- Job: turning core of a punch press die holder; 300 a year. Heights from the turret, mm.
- Die: 47.625 across, foot at 38, face at 68.2, 147 kN down. Up to 2 of flat shims go under it. Its 6 mm key stands 4 proud at 270°, height 53. It leaves toward 90°, with 20 free above.
- A loose segment fills the 90° half above 38; two M6 screws at x ±33, height 48.5, reach 12 past the centre plane.
- Slugs: 34 across.
- Sheets slide on from any side; stay 2.5 below the die face.
- Thrust washer 110 x 96.1, top at 18; its 3 x 10 pin at radius 51.7, 252°, ends at 16.5.
- Bush bore 96, heights 6.53 to 13.
- Ring 100 x 67, top at 6.5: M4 screws on an 83 circle at 40, 130, 220, 310°; 5 mm dowels on an 80 circle at 0, 180°, 11.5 deep.
- Lock bolt 10.97 across, top at 30.5, lifts 4.5; radius 46, 240°.
- V-ring for a 110 shaft, heights 13 to 24.5.

The die cannot be lifted out under 20 mm of headroom, so the 90° half is cut away level with the seat at 38 mm and the die slides off sideways. The other half keeps a 47.64 mm pocket, which sets the centre, and a 6.04 mm slot for the key.

The die's foot bears outside a 35 mm slug bore. An undercut, 50 mm across, keeps the seat flat out to 48 mm for shims. Every hit pulls on its root, so its corners are R1.

The outside is 110 mm for the V-ring. A cone rises to a 72 mm land at 65 mm, 3.2 mm below the die face.

The spigot is 95.96 mm, 0.04 mm loose in the bush. The lock's 11 mm guide breaks through its side, and a flat there keeps the guide's edges off the bush. The guide's roof at 35 mm stops the bolt's lift.

Toughened 42CrMo4 bar is turned, milled, nitrided and ground. Pocket, seat, spigot and shoulder are ground in one holding.

The model, in build123d:

```python
"""Body."""

from math import cos, radians, sin, tan
from build123d import *

HUB_Z = 16
RING_BORE = 67
RING_T = 6
RING_Z = 0.5
RING_SCREW_CIRCLE, RING_SCREW_START, RING_SCREWS = 83, 40, 4
RING_SCREW_D = 4
RING_SCREW_TAP, RING_SCREW_DRILL = 12, 14.5
DOWEL_CIRCLE = 80
DOWEL_MOUTH = 6
DOWEL_D = 5
DOWEL_DEEP = 11.5
DOWEL_PILOT = 4.8
DOWEL_DRILL = 14
JOURNAL_D = 96
JOURNAL_PLAY = 0.04
WASHER_T = 2
GROOVE_R = 51.7
PEG_D = 3
PEG_FROM_LOCK = 12
PEG_DEEP = 8.5  # seated, it ends 0.5 short of the running face
SPIGOT_D = JOURNAL_D - JOURNAL_PLAY
SPIGOT_Z = RING_Z + RING_T
SHOULDER_Z = HUB_Z + WASHER_T
BODY_D, LAND_D, CONE_Z, TOP_Z, SEAT_Z = 110, 72, 55, 65, 38
POCKET_D = 47.64  # takes a thick turret B die
UNDERCUT_D, UNDERCUT_W, UNDERCUT_R = 50, 3, 1  # lets shims lie flat on the seat; rounded, as every hit pulls on its root
MOUTH_W, MOUTH_ANGLE = 49.6, 30  # lead-in at the ends of the fixed rim
SLUG_D, RECESS_Z = 35, 12
SLOT_W, SLOT_END = 6.04, 31
SLOT_DEEP = 17
CLAMP_X = 33
CLAMP_Z = 48.5
CLAMP_SCREW_D = 6
CLAMP_TAP = 14
CLAMP_DRILL = 17
LOCK_R = 46
LOCK_ANGLE = 240
LOCK_D = 11
LOCK_Z = RING_Z
LOCK_L = 30
LOCK_STROKE = 4.5
RELIEF_FLAT, RELIEF_Z = 47.4, 14  # a flat on the spigot keeps the guide's edges off the bush
LOCK_ROOF_Z = LOCK_Z + LOCK_L + LOCK_STROKE
EDGE, BREAK, LEAD, ROOT_R = 0.5, 0.2, 1, 0.5  # edge break, the same at running faces, lead-in, inside corner
TAP_DRILL = {4: 3.3, 6: 5, 10: 8.5, 12: 10.2}
ON_FLOOR = (Align.CENTER, Align.CENTER, Align.MIN)
OUTWARD = (Align.MIN, Align.CENTER)


def polar(radius, angle):
    return radius * cos(radians(angle)), radius * sin(radians(angle))


RING_SCREWS_AT = [polar(RING_SCREW_CIRCLE / 2, RING_SCREW_START + i * 360 / RING_SCREWS) for i in range(RING_SCREWS)]
DOWELS_AT = [(DOWEL_CIRCLE / 2, 0), (-DOWEL_CIRCLE / 2, 0)]
LOCK_AT = polar(LOCK_R, LOCK_ANGLE)
PEG_AT = polar(GROOVE_R, LOCK_ANGLE + PEG_FROM_LOCK)


def facing_back(x, y, z):
    """A place whose z axis points along +Y, toward 90°."""
    return Location((x, y, z), (-90, 0, 0))


def facing_down(x, y, z):
    return Location((x, y, z), (180, 0, 0))


def blind_hole(d, deep, drill_d, drill_deep):
    """A tapped or reamed hole down from z = 0, with its pilot and the drill's point."""
    point = drill_d / 2 / tan(radians(59))
    with BuildPart(mode=Mode.PRIVATE) as hole:
        with BuildSketch(Plane.XZ):
            Polygon((0, 0), (0, -drill_deep - point), (drill_d / 2, -drill_deep), (drill_d / 2, -deep), (d / 2, -deep), (d / 2, 0), align=None)
        revolve()
    return hole.part


def rims(part, *circles):
    """The edges round the axis with these (diameter, height)."""
    return [e for e in part.edges().filter_by(GeomType.CIRCLE)
            if any(abs(e.radius - d / 2) + abs(e.arc_center.Z - z) < 0.001 for d, z in circles)]


clamp_hole = blind_hole(CLAMP_SCREW_D, CLAMP_TAP, TAP_DRILL[CLAMP_SCREW_D], CLAMP_DRILL)
screw_hole = blind_hole(RING_SCREW_D, RING_SCREW_TAP, TAP_DRILL[RING_SCREW_D], RING_SCREW_DRILL)
dowel_hole = blind_hole(DOWEL_D, DOWEL_DEEP, DOWEL_PILOT, DOWEL_DRILL)
with BuildPart(mode=Mode.PRIVATE) as slot:  # for the die's key pin, with lead-ins at its top and mouth
    with BuildSketch(Plane.XY.offset(TOP_Z - SLOT_DEEP)):
        SlotOverall(2 * SLOT_END, SLOT_W, rotation=90)
        with Locations((0, -POCKET_D / 2)):
            Trapezoid(SLOT_W + 4 * LEAD, 2 * LEAD, 135)
    extrude(amount=SLOT_DEEP)
    fillet(slot.edges().group_by(Axis.Z)[0], ROOT_R)
    with BuildSketch(Plane.XY.offset(TOP_Z)):
        SlotOverall(2 * (SLOT_END + EDGE), SLOT_W + 2 * EDGE, rotation=90)
    extrude(amount=-EDGE, taper=45)
with BuildPart() as body:
    with BuildSketch(Plane.XZ):
        Polygon((SLUG_D / 2, RECESS_Z), (RING_BORE / 2, RECESS_Z), (RING_BORE / 2, SPIGOT_Z), (SPIGOT_D / 2, SPIGOT_Z),
                (SPIGOT_D / 2, SHOULDER_Z), (BODY_D / 2, SHOULDER_Z), (BODY_D / 2, CONE_Z), (LAND_D / 2, TOP_Z),
                (POCKET_D / 2, TOP_Z), (POCKET_D / 2, SEAT_Z), (SLUG_D / 2, SEAT_Z), align=None)
        with Locations((0, SEAT_Z)):
            RectangleRounded(UNDERCUT_D / 2, UNDERCUT_W, UNDERCUT_R, align=Align.MIN, mode=Mode.SUBTRACT)
    revolve()
    chamfer(rims(body, (SLUG_D, RECESS_Z), (POCKET_D, TOP_Z)), LEAD)
    chamfer(rims(body, (RING_BORE, SPIGOT_Z), (SPIGOT_D, SPIGOT_Z), (BODY_D, SHOULDER_Z)), EDGE)
    fillet(rims(body, (RING_BORE, RECESS_Z), (SPIGOT_D, SHOULDER_Z)), ROOT_R)
    with BuildSketch(Plane.YZ), Locations((0, SEAT_Z)):  # the step lets the die slide in from the side
        RectangleRounded(BODY_D, TOP_Z, ROOT_R, align=Align.MIN)
    extrude(amount=BODY_D, both=True, mode=Mode.SUBTRACT)
    with BuildSketch(Plane.XY.offset(SEAT_Z + UNDERCUT_W / 2)):
        Trapezoid(MOUTH_W, POCKET_D / 4, 90 + MOUTH_ANGLE, align=(Align.CENTER, Align.MAX))
    extrude(amount=TOP_Z, mode=Mode.SUBTRACT)
    add(slot.part, mode=Mode.SUBTRACT)
    with Locations(facing_back(CLAMP_X, 0, CLAMP_Z), facing_back(-CLAMP_X, 0, CLAMP_Z)):
        add(clamp_hole, mode=Mode.SUBTRACT)
    with Locations(*[facing_down(x, y, SPIGOT_Z) for x, y in RING_SCREWS_AT]):
        add(screw_hole, mode=Mode.SUBTRACT)
    with Locations(*[facing_down(x, y, SPIGOT_Z) for x, y in DOWELS_AT]):
        add(dowel_hole, mode=Mode.SUBTRACT)
        CounterSinkHole(DOWEL_PILOT / 2, DOWEL_MOUTH / 2, DOWEL_DEEP, 90)
    with Locations(facing_down(*PEG_AT, SHOULDER_Z)):
        CounterSinkHole(PEG_D / 2, PEG_D / 2 + BREAK, PEG_DEEP, 90)
    with Locations(LOCK_AT):
        Cylinder(LOCK_D / 2, LOCK_ROOF_Z, align=ON_FLOOR, mode=Mode.SUBTRACT)
    with BuildSketch(), PolarLocations(RELIEF_FLAT, 1, LOCK_ANGLE):
        Rectangle(LOCK_D, 2 * LOCK_D, align=OUTWARD)
    extrude(amount=RELIEF_Z, mode=Mode.SUBTRACT)

result = body.part
```
